- Joins the rod of a counterbalance cylinder to a pin in a robot's arm. Datum: the pin's centre.
- Bearing: a sealed roller bearing, 40 × 68 × 38 mm, whose outer ring must sit tight. It needs a way to be greased.
- Rod: 28 mm, with an M20 × 1.5 end 26 mm long; its shoulder comes 72 mm from the pin's centre.
- Fork: the eye swings in a cast pocket 46 mm wide at the pin, with 60 mm of room round the pin's centre, and open toward the rod.
- Pull along the rod: 34 kN in each cycle, 46.5 kN at most.
- Dust and hosing down; 0 to 45 °C.
- 800 pieces a year.

I mill it from a block of 42CrMo4; one solid piece has no weld in a joint that is pulled every cycle.

The ring has a 44 mm radius round a bore of 67.96 mm, which holds the bearing by a light press. That leaves 10 mm of wall. At 42 mm thick the two sides give 840 mm², so 46.5 kN is 55 MPa on average, with room for the bending that any eye adds. The thickness covers the 38 mm bearing by 2 mm at each side and leaves another 2 mm to each cheek of the fork.

A neck 42 mm wide runs to the rod's face, blended into the ring with 14 mm fillets. The M20 thread is 27 mm deep, and its drill point ends about 2.5 mm short of the bearing's bore. The M6 grease hole lies 25° off the ring's narrowest loaded section.

The part in build123d (millimetres):

```python
"""Rod eye."""

import math
from collections import namedtuple
from build123d import *

def polar(radius, angle, about=(0, 0)):
    return (about[0] + radius * math.cos(math.radians(angle)), about[1] + radius * math.sin(math.radians(angle)))


def corners(x, y):
    return ((x, y), (-x, y), (-x, -y), (x, -y))


def facing(origin, normal, x_dir=None):
    return Plane(origin, x_dir=x_dir or ((0, 1, 0) if abs(normal[0]) == 1 else (1, 0, 0)), z_dir=normal)


OUT = (0, 0, 1)
AFT = (-1, 0, 0)
PITCH = {3: 0.5, 4: 0.7, 5: 0.8, 6: 1, 8: 1.25, 10: 1.5, 12: 1.75, 16: 2, 20: 2.5, 24: 3}
Holes = namedtuple("Holes", "mouths way d depth kind pitch")


def holes(plane, spots, d, depth, kind="drill", z=0.0, way=-1, pitch=None):
    mouths = tuple(plane.from_local_coords((x, y, z)) for x, y in spots)
    return Holes(mouths, plane.z_dir * way, d, depth, kind, pitch or (PITCH[d] if kind == "tap" else 0))


MIDDLE = ((0, 0),)
DRILL_STEP = 25.4 / 64
ROD_THREADS = ((20, 1.5, 30), (20, 1.5, 26))
ROD_EYE_RADIUS, ROD_EYE_NOSE, ROD_EYE_NECK, ROD_EYE_THICK, ROD_BEARING = 44, 72, 21, 42, (20, 34, 38)
PRESS = 0.02  # off the radius of an outer ring's seat
ROD_NIPPLE = facing((*polar(ROD_EYE_RADIUS, 115), 0), (*polar(1, 115), 0), OUT)
ROD_EYE_HOLES = {
    "Rod": holes(facing((-ROD_EYE_NOSE, 0, 0), AFT), MIDDLE, ROD_THREADS[1][0], ROD_THREADS[1][2] + 1, "tap", pitch=ROD_THREADS[1][1]),
    "Grease nipple": holes(ROD_NIPPLE, MIDDLE, 6, ROD_EYE_RADIUS - ROD_BEARING[1] - 1, "tap"),
}
CUT = Mode.SUBTRACT


def outline(points, radius=0.0):
    with BuildSketch() as sketch:
        area = sum(a[0] * b[1] - a[1] * b[0] for a, b in zip(points, [*points[1:], points[0]]))
        Polygon(*(points if area > 0 else points[::-1]), align=None)
        if radius:
            fillet(sketch.vertices(), radius)
    return sketch.sketch


def oblong(width, height, radius=0.0, at=(0, 0)):
    return outline([(at[0] + x, at[1] + y) for x, y in corners(width / 2, height / 2)], radius)


def slab(sketch, z0, z1, mode=Mode.ADD, on=Plane.XY, draft=0.0):
    """The sketch, extruded from z0 to z1; with draft it narrows toward z1."""
    return extrude(on.offset(z0) * sketch, abs(z1 - z0), dir=on.z_dir * math.copysign(1, z1 - z0), taper=draft, mode=mode)


def turned(profile, mode=Mode.ADD, on=Plane.XY, at=MIDDLE):
    """The profile (radius, z), revolved about the plane's normal at each of the spots."""
    solid = Solid.revolve(Plane.XZ * outline(profile).face(), 360, Axis.Z)
    return add([on.location * Pos(*spot) * solid for spot in at], mode=mode)


def disc(radius, z0, z1, mode=Mode.ADD, on=Plane.XY, at=MIDDLE, draft=0.0):
    return turned([(0, z0), (radius, z0), (radius - abs(z1 - z0) * math.tan(math.radians(draft)), z1), (0, z1)], mode, on, at)


def pilot_hole(row):
    """Diameter and full depth of what is drilled ahead of a tap or reamer."""
    if row.kind == "tap":
        return round(row.d - row.pitch + 0.001, 1), row.depth + 2 * row.pitch
    return (round((row.d - 0.1) // DRILL_STEP * DRILL_STEP, 3) if row.d > 13 else row.d - 0.2, row.depth + 1) if row.kind == "ream" else (row.d, row.depth)


def point_length(d):
    return d / 2 / math.tan(math.radians(59))


def machine(seats, table):
    """Cuts the seats, then the holes."""
    for seat in seats.values():
        disc(seat.radius, 0, seat.height, CUT, seat.plane)
    for row in table.values():
        d, depth = pilot_hole(row)
        step = [(d / 2, row.depth), (d / 2, depth)] if depth > row.depth else []
        profile = [(0, -2), (row.d / 2, -2), (row.d / 2, row.depth), *step, (0, depth + (0 if row.kind == "flat" else point_length(d)))]
        tool = Solid.revolve(Plane.XZ * outline(profile).face(), 360, Axis.Z)
        add([Plane(mouth, z_dir=row.way).location * tool for mouth in row.mouths], mode=CUT, clean=False)


def eye_outline(radius, nose, half_width):
    with BuildSketch() as sketch:
        Circle(radius)
        add(oblong(abs(nose), 2 * half_width, 3, (nose / 2, 0)))
        fillet([v for v in sketch.vertices() if abs(math.hypot(v.X, v.Y) - radius) < 0.01 and abs(abs(v.Y) - half_width) < 0.01], 14)
    return sketch.sketch


with BuildPart() as part:
    slab(eye_outline(ROD_EYE_RADIUS, -ROD_EYE_NOSE, ROD_EYE_NECK), -ROD_EYE_THICK / 2, ROD_EYE_THICK / 2)
    disc(ROD_BEARING[1] - PRESS, -ROD_EYE_THICK / 2, ROD_EYE_THICK / 2, CUT)
    machine({}, ROD_EYE_HOLES)

result = part.part
```
